Where a feed motor's mount passes through the sheet wall between the wet side of a machine and its electrical compartment, the gap round it has to be closed against splashed coolant and fine scale. Taking the motor's axis as datum, the mount's flange is 88 mm square and 10 mm thick, and the opening round it is 98 mm square: three sides are the bare edge of a 2 mm sheet, which lies 7 to 9 mm behind the flange's front face, and the fourth is the underside of the deck. Nothing moves in service, but the wall is welded and may sit a millimetre or so off centre, the mount is bolted in afterwards, and 400 machines are built a year.

The gap is 5 mm all round, but welding can shift it, so the seal has to be soft and oversize. A square frame is die-cut from soft closed-cell nitrile foam and glued round the flange before the motor is fitted. Open-cell foam, squeezed this little, would soak up coolant and let it through to the electrical side.

- **Width:** each side is 6.8 mm wide in a gap of 5, so it is squeezed by 1.8 mm, about a quarter. With the mount 1.5 mm off centre the wider gap is 6.5, and the foam still touches.
- **Inside:** 88 mm square, the size of the flange, so the frame goes on without stretching.
- **Thickness:** 10 mm, as the flange. The sheet's edge then presses into foam with 7 mm on one side of it and 1 on the other.
- **One closed frame:** four strips would leave four butt joints for coolant to creep through.

Foam also yields to the bare sheet edge under a light push, so the frame can be slipped over the flange by hand once the mount is bolted in.

CAD program (FreeCAD, mm):

```python
"""Mount seal. A foam frame round the mount's flange, squeezed by the partition's edge and the deck."""

import FreeCAD as App
import Part
from FreeCAD import Vector

MOUNT_HALF = 44
MOUNT_SEAL = (6.8, 10)


def slab(w, h, zs):
    """A box centred on the z axis, between the limits zs."""
    return Part.makeBox(w, h, zs[1] - zs[0], Vector(-w / 2, -h / 2, zs[0]))


side, (width, t) = 2 * MOUNT_HALF, MOUNT_SEAL
outer = slab(side + 2 * width, side + 2 * width, (-t, 0))
result = outer.cut(slab(side, side, (-t, 0)))

Part.show(result)
```
